- One press of a finger must free a robot vacuum's dust bin; this lever latches it and forms a strip of the top's dome, in a painted trim colour.
- Datum: its pivot, a 2 mm pin along y, centred on the latch; x away from the bin, z up.
- Bin: brackets leave 51 mm between them on the pin, which turns in their 2.2 mm holes; the bin's wall is at x −9.
- Catch on the robot: underside at z −9.5, edge at x −0.2, 18 mm wide.
- Dome: about 11 mm above the pivot; the strip is 12 mm wide and 102 long, and the fixed cover beside it leaves a bay out to x 22.5.
- A post at x 14 to 18, its top at z 5.95, must stop the swing at 8°.
- Springs push the latched bin up with 34 N, for years; another pushes the latch toward the catch with 2.4 N at z −6.5.
- 150,000 a year.

A latch that is always loaded must not be opened by its load. The hook therefore grips the catch almost straight under the pivot, where an upward pull has no lever. It overlaps by 0.9 mm. An 8° press moves it 9.6 × sin 8° = 1.3 mm, which frees it.

A tab reaches x 21 and gives the finger about 17 mm of lever. Under it a flat pad meets the post, so a hard press ends there and not in the pin.

The hook's arm is about 1.8 mm thick and 15.5 wide at the barb. With 34 N acting 2.5 mm off its middle it sees about 11 MPa. Cheeks and webs take the load on to two lugs on the pin. Because the load lasts, creep has to be tested. The corner where the barb meets the arm lies on the side that the load stretches. Left sharp, it would see well above 11 MPa and a crack could start, so it has a radius of 0.5 mm; the catch's edge leaves about 1.1 mm of room. The stress still peaks there, so the creep test has to watch this corner.

PC-ABS is tough and takes paint. Side cores form the hook and the pin's holes.

The part in FreeCAD (millimetres):

```python
"""Bin release, drawn in the robot's coordinates: the brief's datum, the middle of the pivot, lies at x 33, y 4, z 80."""

import FreeCAD as App
import Part
from FreeCAD import Vector
from math import acos, radians, sin, tan

DRAFT = 0.7
TIGHT = 0.09
DECK_Z, DECK_FALL = 83.7, 0.026  # the robot's deck under the dome falls toward +y
CAP = [(-101, -55, 22), (101, -55, 22), (108, 47, 24), (-108, 47, 24)]  # bin lid, release and fan cover together
CAP_HIGH, CAP_ARCH, CAP_SWEEP, CAP_WALL = 8, 520, 2400, 1.8
STRIP_X = (27, 39)
TAB = [(36, -31, 0), (54, -19, 5), (54, 16, 5), (36, 28, 0)]
RELEASE_AT = (33, 80)
RELEASE_LUGS_Y = (-20, 28)
CATCH_Z = 70.5
RELEASE_PAD_Z = 88.4
CATCH_X, CATCH_DEPTH, HOOK_X, HOOK_HALF = 32.8, 0.9, (29.6, 31.9), 8  # the catch lies under the pivot, so a pull does not open it
FAN_Y = 4


def grown(points, by):
    """An anticlockwise outline of (x, y, corner radius), moved outward."""
    out = []
    for a, b, c in zip(points[-1:] + points[:-1], points, points[1:] + points[:1]):
        u = Vector(b[0] - a[0], b[1] - a[1], 0).normalize()
        v = Vector(c[0] - b[0], c[1] - b[1], 0).normalize()
        k = by / (1 + u.dot(v))
        out.append((b[0] + k * (u.y + v.y), b[1] - k * (u.x + v.x), b[2] and max(b[2] + by * (1 if u.cross(v).z > 0 else -1), 0.3)))
    return out


def outline(points, z=0.0):
    corners = []
    for a, b, c in zip(points[-1:] + points[:-1], points, points[1:] + points[:1]):
        p = Vector(b[0], b[1], z)
        if not b[2]:
            corners.append([p])
            continue
        u = (Vector(a[0], a[1], z) - p).normalize()
        v = (Vector(c[0], c[1], z) - p).normalize()
        half = acos(u.dot(v)) / 2
        corners.append([p + u * (b[2] / tan(half)), p + (u + v).normalize() * (b[2] / sin(half) - b[2]), p + v * (b[2] / tan(half))])
    edges = []
    for this, following in zip(corners, corners[1:] + corners[:1]):
        if len(this) > 1:
            edges.append(Part.Arc(*this).toShape())
        edges.append(Part.LineSegment(this[-1], following[0]).toShape())
    return Part.Wire(edges)


def oblong(x0, x1, y0, y1):
    (x0, x1), (y0, y1) = sorted((x0, x1)), sorted((y0, y1))
    return [(x0, y0, 0), (x1, y0, 0), (x1, y1, 0), (x0, y1, 0)]


def lean(z0, z1, draft=DRAFT):
    return abs(z1 - z0) * tan(radians(draft))


def drafted(points, z0, z1, draft=DRAFT):
    """The outline at z0, narrowing toward z1."""
    return Part.makeLoft([outline(points, z0), outline(grown(points, -lean(z0, z1, draft)), z1)], True, True)


def slab(x0, x1, y0, y1, z0, z1):
    return drafted(oblong(x0, x1, y0, y1), z0, z1)


def block(x0, x1, y0, y1, z0, z1):
    return Part.makeBox(x1 - x0, y1 - y0, z1 - z0, Vector(x0, y0, z0))


def rod_y(x, z, d, y0, y1):
    return Part.makeCylinder(d / 2, abs(y1 - y0), Vector(x, min(y0, y1), z), Vector(0, 1, 0))


def lengthwise(points, y0, y1):
    """A profile of (x, z) or (x, z, radius), drawn out along y."""
    face = Part.Face(outline([(*p, 0)[:3] for p in points]))
    upright = App.Placement(Vector(0, y0, 0), App.Rotation(Vector(1, 0, 0), 90))
    return face.transformed(upright.toMatrix()).extrude(Vector(0, y1 - y0, 0))


DECK = App.Placement(Vector(0, 0, DECK_Z), App.Rotation(Vector(0, 0, 1), Vector(0, DECK_FALL, 1)))


def cap_body(t):
    """The low dome that the bin's lid, its release and the fan cover form together, on the deck."""
    middle = (CAP[0][1] + CAP[2][1]) / 2

    def section(x):
        a, b, c = (Vector(x, middle + y, CAP_HIGH - t - y**2 / (2 * CAP_ARCH) - x**2 / (2 * CAP_SWEEP)) for y in (-60, 0, 60))
        rest = Part.makePolygon([c, Vector(x, middle + 60, -20), Vector(x, middle - 60, -20), a])
        return Part.Wire([Part.Arc(a, b, c).toShape(), *rest.Edges])

    dome = drafted(grown(CAP, -t), -0.5 * t, 12, 4).common(Part.makeLoft([section(x) for x in (-120, 0, 120)], True))
    top = max(dome.Faces, key=lambda f: f.CenterOfMass.z)
    return dome.makeFillet(2.6 - t, top.Edges).transformed(DECK.toMatrix())


def cap_shell():
    return cap_body(0).cut(cap_body(CAP_WALL))


def strip_zone(gap):
    """The release's share of the dome, with a gap on the side to which it swings."""
    x0, x1 = STRIP_X
    plan = [(x0, -70, 0), (x1, -70, 0), (x1, TAB[0][1], 0), *TAB[1:3], (x1, TAB[3][1], 0), (x1, 70, 0), (x0, 70, 0)]
    return drafted(grown(plan, gap), 80, 95, 1.5)


def release_hook():
    (x0, x1), tip = HOOK_X, CATCH_X + CATCH_DEPTH
    barb = [(x0 + 1, CATCH_Z - 3), (x1 - 0.3, CATCH_Z - 3), (tip, CATCH_Z - 0.6), (tip, CATCH_Z - 0.15)]
    barb += [(x1 - 0.25, CATCH_Z - 0.15, 0.5), (x1 - 0.25, CATCH_Z + 0.5), (x0 + 1, CATCH_Z + 0.5)]  # rounds the corner that the load stretches, at the arm's face
    return slab(x0, x1, FAN_Y - HOOK_HALF, FAN_Y + HOOK_HALF, 91, CATCH_Z - 3.2), lengthwise(barb, FAN_Y - 7, FAN_Y + 7)


def release_braces():
    """Cheeks on the hook and webs to the lugs, which lead the lasting push of the springs under the bin to the pin."""
    (x, z), edges = RELEASE_AT, (FAN_Y - HOOK_HALF, FAN_Y + HOOK_HALF)
    cheeks = [slab(HOOK_X[0] + 0.4, x + 2.8, y - 0.8, y + 0.8, 91, CATCH_Z + 4) for y in edges]
    return cheeks + [slab(x - 0.7, x + 0.7, y, lug, 91, z + 1.5) for y, lug in zip(edges, RELEASE_LUGS_Y)]


x, z = RELEASE_AT
inside = cap_body(1).fuse(block(0, 60, -30, 38, 60, 86))
release = cap_shell().common(strip_zone(0).cut(block(0, 80, -80, 80, -5, 1.3).transformed(DECK.toMatrix())))
arm, barb = release_hook()
lugs = [slab(x - 3.2, x + 3.2, y - 1.3, y + 1.3, 91, z - 2.8) for y in RELEASE_LUGS_Y]
pad = block(HOOK_X[0] + 1, TAB[1][0] - 0.5, FAN_Y - HOOK_HALF + 0.2, FAN_Y + HOOK_HALF - 0.2, RELEASE_PAD_Z, 92)
release = release.fuse([s.common(inside) for s in (arm, *lugs, pad, *release_braces())] + [barb])
release = release.cut(rod_y(x, z, 2 - TIGHT, -40, 50))

result = release.removeSplitter()
Part.show(result)
```
